Needed: the swinging half of a handlebar clamp that carries a gear shifter, 60,000 a year. Fitters put it round the bar with the grip in place, then tighten one bolt.

Positions are from the bar's axis, with x pointing away from the fixed half and y up.
1. Bar: 22.2 mm. This piece grips its outer side.
2. Hinge: a 3 mm pin at (−1.3, 14.6), tight in its holes, in a fork 6.3 mm wide, whose cheeks have a radius of 3.5 mm about the pin. The piece must open by 145° without touching the bar.
3. Bolt: M5 along x at y −16.4. It stays straight while this piece turns, and must enter with the clamp still 5° open.
4. The fixed half's ear reaches x 1.2, down to y −22. The ears must not meet when the bar is gripped.
5. Loads: 3,000 N from the bolt, hence 3,360 N at the hinge.
6. Length along the bar: 15 mm at most.
7. Outdoors, with salt.

The bolt load rules this shape. I use extruded 6061-T6, sawn, faced to 12.5 mm and anodised, with tongue and bolt slot milled before anodising.

The band is 3.3 mm thick and runs on a tangent into a hinge eye of 3.5 mm radius, which clears the bar by 0.1 mm as it swings. The tongue is 6 mm wide; beside the 3 mm hole its net section is 2 x 2 x 6 = 24 mm², so 3,360 N gives 140 MPa.

At the other end the ear is 7.5 mm thick, with a 3 mm fillet into the band, because the bolt pulls well below the bar and bends it. I estimate 210 MPa at its root, close to yield; a tightening test must confirm it.

The ear moves on an arc about the hinge, so the bolt passes through a slot 5.5 mm wide and 1.3 mm longer than that. The ear starts at x 2.4 and leaves about 1.2 mm to the fixed ear on the bar.

The model, in FreeCAD:

```python
"""Clamp strap."""

from math import acos, cos, degrees, radians, sin

import FreeCAD as App
import Part
from FreeCAD import Vector


def polar(r, angle):
    return Vector(r * cos(radians(angle)), r * sin(radians(angle)), 0)


BAR_D = 22.2
STRAP_R = 14.4
CLAMP_W = 12.5
CLAMP_GAP = 2.4
KNUCKLE_R = 3.5
HINGE_D = 3
HINGE_ANGLE = 95
TONGUE_W = 6
HINGE_R = BAR_D / 2 + KNUCKLE_R + 0.1  # the eyes swing clear of the handlebar
HINGE_AT = polar(HINGE_R, HINGE_ANGLE)
SHOULDER_X = HINGE_AT.x + KNUCKLE_R + 0.3
BOLT_D = 5
SLOT_Y = -16.1
SLOT_L = 1.3
EAR_Y = -22
EAR_T = 7.5
EAR_R = 1.5
EAR_FILLET = 3


def strap_profile():
    """The band runs on a tangent into the hinge's eye, and down into the ear."""
    lean = degrees(acos((STRAP_R - KNUCKLE_R) / HINGE_R))
    start = HINGE_ANGLE - lean
    eye_mid = HINGE_AT + polar(KNUCKLE_R, start + (180 + lean) / 2)
    eye_end = HINGE_AT + polar(KNUCKLE_R, start)
    ear_angle = -degrees(acos((CLAMP_GAP + EAR_T) / STRAP_R))
    gap_angle = -degrees(acos(CLAMP_GAP / (BAR_D / 2)))

    bar_end = polar(BAR_D / 2, HINGE_ANGLE)
    eye_start = polar(HINGE_R - KNUCKLE_R, HINGE_ANGLE)
    band_start = polar(STRAP_R, start)
    band_mid = polar(STRAP_R, (start + ear_angle) / 2)
    band_end = polar(STRAP_R, ear_angle)
    ear_outer = Vector(CLAMP_GAP + EAR_T, EAR_Y, 0)
    ear_inner = Vector(CLAMP_GAP, EAR_Y, 0)
    bar_start = polar(BAR_D / 2, gap_angle)

    curves = [
        Part.LineSegment(bar_end, eye_start),
        Part.Arc(eye_start, eye_mid, eye_end),
        Part.LineSegment(eye_end, band_start),
        Part.Arc(band_start, band_mid, band_end),
        Part.LineSegment(band_end, ear_outer),
        Part.LineSegment(ear_outer, ear_inner),
        Part.LineSegment(ear_inner, bar_start),
        Part.Arc(bar_start, Vector(BAR_D / 2, 0, 0), bar_end),
    ]
    return Part.Face(Part.Wire([c.toShape() for c in curves]))


strap = strap_profile()
strap.translate(Vector(0, 0, -CLAMP_W / 2))
strap = strap.extrude(Vector(0, 0, CLAMP_W))

# the two upright edges at the foot of the ear
foot_edges = [
    e for e in strap.Edges
    if abs(e.CenterOfMass.z) < 1e-4 and abs(e.CenterOfMass.y - EAR_Y) < 1e-4
]
strap = strap.makeFillet(EAR_R, foot_edges)

# the upright edge where the band meets the ear
ear_root = Vector(CLAMP_GAP + EAR_T, -BAR_D / 2, 0)
root_edge = min(strap.Edges, key=lambda e: e.CenterOfMass.distanceToPoint(ear_root))
strap = strap.makeFillet(EAR_FILLET, [root_edge])

for side in (1, -1):
    z = side * (TONGUE_W + CLAMP_W) / 2
    shoulder = Part.makeBox(
        10, 12, CLAMP_W, Vector(SHOULDER_X - 10, HINGE_R - 6, z - CLAMP_W / 2)
    )
    strap = strap.cut(shoulder)

hinge_hole = Part.makeCylinder(
    HINGE_D / 2, 2 * CLAMP_W, HINGE_AT - Vector(0, 0, CLAMP_W)
)

slot_r = (BOLT_D + 0.5) / 2
y1 = SLOT_Y - SLOT_L
y2 = SLOT_Y
slot_curves = [
    Part.LineSegment(Vector(0, y1, -slot_r), Vector(0, y2, -slot_r)),
    Part.Arc(Vector(0, y2, -slot_r), Vector(0, y2 + slot_r, 0), Vector(0, y2, slot_r)),
    Part.LineSegment(Vector(0, y2, slot_r), Vector(0, y1, slot_r)),
    Part.Arc(Vector(0, y1, slot_r), Vector(0, y1 - slot_r, 0), Vector(0, y1, -slot_r)),
]
slot_face = Part.Face(Part.Wire([c.toShape() for c in slot_curves]))
bolt_slot = slot_face.extrude(Vector(CLAMP_GAP + EAR_T, 0, 0))

result = strap.cut(hinge_hole).cut(bolt_slot).removeSplitter()
Part.show(result)
```
